- Body of a hand-held pipette; it also hangs on the index finger. 100,000 a year.
- Datum: lower mouth on the piston axis, z up, finger side −x.
- Closure: seats upward at z 27; two 4.4 mm catches at z 23.7, on ±y.
- Counter: z 27 to 64, rings 15.4 mm across; read through a 1 mm pane at y −11, view 6.4 × 23 mm about z 42.5.
- Stroke nut, 16.6 mm across: stops upward at z 91.5, slides down 19.4 mm without turning. An 8 mm hub follows it.
- Stop spring, 16.3 mm across, stands at z 93.5. M18 x 1 thread at z 108 to 113 for a nut, its brake ring in an 18.25 mm mouth above.
- Ejector stem: x 10.8 to 17.3, 13.2 mm wide; foot stops at z 79. Its 6 × 1.5 mm blade runs to the mouth at x 14.3. Its pad reaches back to x 26 and stays above z 102.
- Ejector sleeve: its flange sits in the mouth up to z 2.1, drops 8 mm out of it and returns.
- Trim cover: 3 mm peg at x −21.3.
- Loads: thumb 35 N, ejector 25 N, tip 30 N upward.
- Grip within 25 × 37 mm; ethanol wiping.

One ABS moulding carries both the stroke nut's stop and the calibration thread, so the heights that set the dose come from one piece.

The hollow is formed by long cores from both ends, drafted 0.55°. Between them stays a 2 mm ledge at z 91.5. The nut stops under it and the spring stands on it. Its 8.8 mm hole passes the 8 mm hub.

Two ribs guide the nut and stop it turning. A wall at least 1.35 mm thick separates nut and ejector. Four shallow ribs, 0.8 mm proud, start at z 27, and the closure seats on their ends.

The grip is 22 mm wide, 22.6 mm over its raised bands, and up to 33 mm deep. Its side walls are 1.6 mm thick just above the mouth's lead-in. A hook reaches forward over the index finger. A pocket under the trim cover cores it out from x −11.4 to −29, over a floor 2.4 mm thick, measured upright, and round a 6 mm boss for the peg.

Left full, the grip's front beside the spring chamber would be 13.2 − 8.4 = 4.8 mm of solid ABS, against 2.6 mm at its sides, its two rear corners there as thick, and the hook beyond its root about 5 mm; all would sink. So the front is cut back by 2 mm, to x −11.2, from z 95 up to the hook, with a 45° ramp below for the finger. That leaves 11.2 − 8.4 = 2.8 mm beside the chamber and runs out into the sides short of the raised bands, so that tool halves parting to ±y still release it. Both rear corners are cored from above down to z 93.5, open to the ejector's side, leaving 1.8 mm to the grip's side and 2.1 mm to the chamber at their foot; the draft thins these to 1.6 mm at the top and 1.8 mm just under the thread. Round the brake ring's mouth 1.1 mm is left, as on its ejector side. The ejector's stem keeps the middle 8.5 mm of its front wall there, and the full width below z 93.5.

About 5 mm stays on each side where the hook leaves the grip, since the pocket can't pass the cover's edge. The gate stands in the pocket's floor, next to these places, so that they are packed longest; a faint sink may still show there.

One side blade forms both catch seats: an opening in the +y wall, where it enters, and a blind pocket in the −y wall.

The model, in build123d:

```python
"""Handle."""

from math import radians, tan
from build123d import *

DRAFT, PLAY, FIT, MARGIN, EDGE = 0.55, 0.25, 0.1, 0.3, 0.5  # of mouldings: draft, running and locating play, overtravel of a catch, edge radius
BLOW_OUT = 3
HALF_W, FLAT_X, CREASE, STEP = 11, 4, (9.8, 9.3), (10.2, 8.8)
FRONT, REAR, REAR_HALF_W = (12.7, 13.3), (18.3, 19.7), 6.6  # at the mouth and at HEIGHT
NECK = [(93, 0), (95, 2), (109.5, 2), (111.5, 0)]  # heights beside the spring chamber, and how far the front is cut back there; the upper ramp lies in the hook
CORNER = [(11.4, 3), (11.4, 6.6), (7, 8.5), (6.2, 8.2)]  # plan of a rear corner's core, at HEIGHT
HEIGHT, CHANNEL_TOP, ABOVE = 122, 99, 130
ROOM_HALF_W, ROOM_FRONT, ROOM_REAR, ROOM_REAR_HALF_W = 9.4, 11.2, 16.8, 5.1
PARTITION, CHANNEL_FLOOR = (9.1, 10.45), 79
RIB_W, RIB_R = 1.3, 7.4  # the stroke nut's guides
LEDGE, LEDGE_T, LEDGE_HOLE, CHAMBER_D = 91.5, 2, 8.8, 16.7
WINDOW_Z, WINDOW, RECESS, PANE_T = 42.5, (6.4, 23), (8.8, 25.4), 1
STRIP_W, STRIP_PROUD = 7.8, 0.3  # the raised band above the window
SEAT_X, SEAT_PROUD = (-5.5, 12.4), 0.8  # two pairs of ribs, on whose ends the closure seats
CATCH_W = 4.4
CATCH_Z = 23.7
CATCH_H = 2.8
CATCH_BARB = 0.7
ROOF = [(11, 116.8), (4, 118.1), (-4, 119), (-13, 119.7), (-20.5, 120), (-26, 119.1), (-30.7, 116.2), (-33.7, 112), (-35.4, 106.5)]
ARCH = [(-5, 102), (-8.3, 106), (-13, 110.6), (-17, 113.3), (-21.5, 114.5), (-26, 114.1), (-29.8, 112), (-32.2, 109.3), (-33.2, 107.2)]
HOOK_PLAN = [(-5.5, 10), (-21, 8.5), (-30, 6.6), (-34.4, 3.6), (-35.6, 0)]
ROOF_CROWN, ARCH_CROWN = 120, 36
COVER_X = (-10.6, -31)
COVER_HALF_W = (7.4, 5)
COVER_SUNK = 0.7
PEG_X = -21.3
PEG_D = 3
PEG_Z = 115.5
POCKET, POCKET_FLOOR = [(-29, 4.2), (-11.4, 6.5)], 2.4  # half its plan; cores out the hook under the cover
PEG_BOSS_D = 6  # stands in the pocket
STEM_X = (10.8, 17.3)
STEM_HALF_W = (6.6, 5)
PAD_TIP = 26
BASE = 27
FRAME_TOP = 62
LID_T = 2
NUT_D = 16.6
COLLAR_H = 12.5
TOP_THREAD = 18
TOP_PITCH = 1
CAL_THREAD_L = 5
LID_TOP = FRAME_TOP + LID_T
CHAMBER = LEDGE + LEDGE_T
COLLAR = CHAMBER + BLOW_OUT
CAL_NUT = COLLAR + COLLAR_H
THREAD_END = CAL_NUT - TOP_PITCH
THREAD_TOP = CAL_NUT + CAL_THREAD_L - TOP_PITCH
ON_BASE = (Align.CENTER, Align.CENTER, Align.MIN)


def lean(height):
    """What a drafted wall moves over this height."""
    return height * tan(radians(DRAFT))


def level(z):
    return Plane.XY.offset(z)


def profile(*points, plane=Plane.XZ):
    """A closed outline; on XZ, the half section of a round piece."""
    return plane * Face(Wire.make_polygon(points))


def both_sides(*points):
    """The corners of an outline that is symmetric about its first axis."""
    return [*((u, -v) for u, v in points), *reversed(points)]


def along(ends, z):
    """A size at height z that runs straight from the mouth to HEIGHT."""
    return ends[0] + (ends[1] - ends[0]) * z / HEIGHT


def grip_section(z, front, rear):
    """The handle's outside: a round front, two facets a side, and the ejector channel behind a step."""
    with BuildSketch(level(z)) as sketch:
        with BuildLine():
            ThreePointArc((-FLAT_X, HALF_W), (-front, 0), (-FLAT_X, -HALF_W))
            ThreePointArc((rear - 0.6, REAR_HALF_W), (rear, 0), (rear - 0.6, -REAR_HALF_W))
            for side in (1, -1):
                Polyline([(x, side * y) for x, y in ((-FLAT_X, HALF_W), (FLAT_X, HALF_W), CREASE, STEP, (rear - 0.6, REAR_HALF_W))])
        make_face()
        fillet(sketch.vertices().group_by(Axis.X)[-1], 1.5)
    return sketch.sketch.face()


def room(z, play=0):
    """The handle's inside at height z, less the play of what fits in it."""
    with BuildSketch() as sketch:
        with BuildLine():
            ThreePointArc((-FLAT_X, ROOM_HALF_W), (-ROOM_FRONT, 0), (-FLAT_X, -ROOM_HALF_W))
            Polyline(both_sides((-FLAT_X, ROOM_HALF_W), (FLAT_X, ROOM_HALF_W), (ROOM_REAR, ROOM_REAR_HALF_W)))
        make_face()
        if lean(z) + play:
            offset(amount=-lean(z) - play, kind=Kind.INTERSECTION)
    return sketch.sketch.face()


def between(x0, x1, width=40):
    """A band across the section, from x0 to x1."""
    return profile(*both_sides((x0, width / 2), (x1, width / 2)), plane=Plane.XY)


def seated_room(z, play=0):
    """The room above the closure, between the four ribs that seat it"""
    half = RIB_W / 2 + lean(z - BASE) + play
    with BuildSketch() as sketch:
        add(room(z, play))
        for x in SEAT_X:
            add(between(x - half, x + half), mode=Mode.SUBTRACT)
        add(room(z, SEAT_PROUD + play))
    return sketch.sketch.face()


def catch_openings():
    """One blade, from +y, forms the opening in the +y wall and the blind pocket in the -y wall"""
    near, half = lean(CATCH_Z) - ROOM_HALF_W - CATCH_BARB - FIT, CATCH_W / 2 + MARGIN
    plan = profile((-half, near), (half, near), (half + 1, HALF_W + 1), (-half - 1, HALF_W + 1), plane=level(CATCH_Z))
    return Solid.extrude(plan, (0, 0, CATCH_H + FIT))


def sky(lift=0):
    """All that lies above the handle's crowned top."""
    with BuildPart() as part:
        with BuildSketch(Plane.XZ):
            with BuildLine():
                Spline(ROOF)
                Polyline(ROOF[-1], (-45, ROOF[-1][1]), (-45, 135), (ROOF[0][0], 135), ROOF[0])
            make_face()
        revolve(axis=Axis((0, 0, HEIGHT - ROOF_CROWN), (1, 0, 0)), revolution_arc=20)
    return part.solid().rotate(Axis((0, 0, HEIGHT - ROOF_CROWN), (1, 0, 0)), -10).translate((0, 0, lift))


def finger_room(lift=0):
    """All that lies under the hook's crowned arch and round its tip."""
    (x, z), crown = ARCH[-1], Axis((0, 0, ARCH[4][1] + ARCH_CROWN), (1, 0, 0))
    with BuildPart() as part:
        with BuildSketch(Plane.XZ):
            with BuildLine():
                arch = Spline(ARCH)
                TangentArc(ARCH[-1], (x - 2.4, z + 0.4), tangent=arch % 1)
                Polyline((x - 2.4, z + 0.4), (-45, z + 0.4), (-45, 90), (ARCH[0][0], 90), ARCH[0])
            make_face()
        revolve(axis=crown, revolution_arc=50)
    return part.solid().rotate(crown, -25).translate((0, 0, lift))


def cover_plan(play=0):
    with BuildSketch(level(CHANNEL_TOP)) as sketch:
        Polygon(*both_sides((COVER_X[1] - play, COVER_HALF_W[1] + play), (COVER_X[0] + play, COVER_HALF_W[0] + play)), align=None)
        fillet(sketch.vertices().group_by(Axis.X)[0], 4.2 + play)
        fillet(sketch.vertices().group_by(Axis.X)[-1], 1 + play)
    return sketch.sketch.face()


def lower_hollow():
    """The handle's inside up to the ledge: counter room, nut room with its ribs, ejector room"""
    z = LID_TOP + MARGIN  # clear of the counter, so that the closure bears only on its own seats
    with BuildPart() as part:
        extrude(room(0), BASE, taper=DRAFT)
        extrude(level(BASE) * seated_room(BASE), z - BASE, dir=(0, 0, 1), taper=DRAFT)
        loft([room(0, -EDGE), Pos(0, 0, 1) * room(1, FIT)], ruled=True)  # lead-in for the sleeve's flange
        with BuildSketch(level(z)):
            add(seated_room(z) & between(-20, PARTITION[0]))
            with Locations((0, RIB_R + 2), (0, -RIB_R - 2)):
                Rectangle(RIB_W, 4, mode=Mode.SUBTRACT)
            with Locations((-NUT_D / 2 - 2.7, 0)):
                Rectangle(4, RIB_W, mode=Mode.SUBTRACT)
        extrude(amount=LEDGE - z, taper=DRAFT)
        with BuildSketch(level(z)):
            add(seated_room(z) & between(PARTITION[1], 20))
        extrude(amount=CHANNEL_FLOOR - z, taper=DRAFT)
    return part.part


def spring_chamber():
    """The bore above the ledge, with the calibration nut's thread and a plain mouth for its brake ring"""
    r, mouth = CHAMBER_D / 2, (TOP_THREAD + PLAY) / 2
    with BuildPart() as part:
        revolve(profile((0, LEDGE), (LEDGE_HOLE / 2, LEDGE), (LEDGE_HOLE / 2, CHAMBER), (r, CHAMBER), (r + lean(THREAD_END - CHAMBER), THREAD_END),
                        (TOP_THREAD / 2, THREAD_END), (TOP_THREAD / 2, THREAD_TOP), (mouth, THREAD_TOP), (mouth + lean(ABOVE - THREAD_TOP), ABOVE), (0, ABOVE)), Axis.Z)
    return part.part


def upper_hollow():
    """What is taken from the handle's top: spring chamber, ejector channel, the cover's seat."""
    wall = STEM_X[0] - 2 * FIT - lean(CHANNEL_TOP - CHANNEL_FLOOR)
    with BuildPart() as part:
        extrude(cover_plan(FIT), ABOVE - CHANNEL_TOP)
        add(sky(-COVER_SUNK), mode=Mode.INTERSECT)
        with BuildSketch(level(HEIGHT)) as plan:
            Polygon(*both_sides(*POCKET), align=None)
            fillet(plan.vertices(), 1.5)
        pocket = extrude(amount=-15, taper=DRAFT, mode=Mode.PRIVATE)
        boss = Solid.make_cone(PEG_BOSS_D / 2 + lean(10), PEG_BOSS_D / 2, 10, Plane((PEG_X, 0, PEG_Z - PEG_D)))
        add(pocket - finger_room(POCKET_FLOOR) - boss)
        with Locations((PEG_X, 0, PEG_Z - PEG_D)):
            Cylinder(PEG_D / 2, 10, align=ON_BASE)
        add(spring_chamber())
        with BuildSketch(level(CHANNEL_TOP)):
            Polygon(*both_sides((wall, STEM_HALF_W[0] + 0.5), (STEM_X[1] + 0.4, STEM_HALF_W[1] + 0.3)), align=None)
        extrude(amount=CHANNEL_FLOOR - CHANNEL_TOP, taper=DRAFT)
        with BuildSketch(level(HEIGHT)):  # cores of the rear corners, open to the ejector's side
            for side in (1, -1):
                Polygon(*((x, side * y) for x, y in CORNER[::side]), align=None)
        extrude(amount=CHAMBER - HEIGHT, taper=DRAFT)
        extrude(profile((wall, CHANNEL_TOP), (PAD_TIP, CHANNEL_TOP), (PAD_TIP, ABOVE), (wall - lean(ABOVE - CHANNEL_TOP), ABOVE)), HALF_W + 1, both=True)
    return part.part


def handle_body():
    """Grip and hook before they are cored out, with the raised bands, the window and the catch openings."""
    with BuildPart() as hook:
        with BuildSketch(level(ARCH[0][1])):
            with BuildLine():
                outline = Spline(HOOK_PLAN + [(x, -y) for x, y in HOOK_PLAN[-2::-1]])
                Line(outline @ 0, outline @ 1)
            make_face()
        extrude(amount=HEIGHT - ARCH[0][1])
        add(finger_room(), mode=Mode.SUBTRACT)
        fillet(hook.edges().filter_by(GeomType.BSPLINE).filter_by(lambda e: e.center().X < -6 and e.center().Z < HEIGHT - 1), EDGE)
    with BuildPart() as handle:
        loft([grip_section(z, along(FRONT, z) - cut, along(REAR, z)) for z, cut in [(0, 0), *NECK, (HEIGHT, 0)]], ruled=True)
        add(hook.part)
        add(sky(), mode=Mode.SUBTRACT)
        fillet(handle.faces().filter_by(GeomType.REVOLUTION).sort_by(SortBy.AREA)[-1].edges(), EDGE)
        fillet(handle.faces().sort_by(Axis.Z)[0].edges(), EDGE / 2)
        with BuildSketch(Plane.XZ.offset(HALF_W), Plane((0, HALF_W, 0), (-1, 0, 0), (0, 1, 0))):
            with Locations((0, WINDOW_Z + RECESS[1] / 2 + FIT)):
                Rectangle(STRIP_W, ABOVE - WINDOW_Z - RECESS[1] / 2, align=(Align.CENTER, Align.MIN))
        add(extrude(amount=STRIP_PROUD, taper=45, mode=Mode.PRIVATE) - sky(-EDGE - FIT))
        for size, depth in ((RECESS, PANE_T), (WINDOW, 3)):
            with BuildSketch(Plane.XZ.offset(HALF_W)):
                with Locations((0, WINDOW_Z)):
                    Rectangle(*size)
            extrude(amount=-depth, mode=Mode.SUBTRACT)
        add(catch_openings(), mode=Mode.SUBTRACT)
    return handle.part


with BuildPart() as handle:
    add(handle_body())
    add(lower_hollow(), mode=Mode.SUBTRACT)
    add(upper_hollow(), mode=Mode.SUBTRACT)

result = handle.part
```
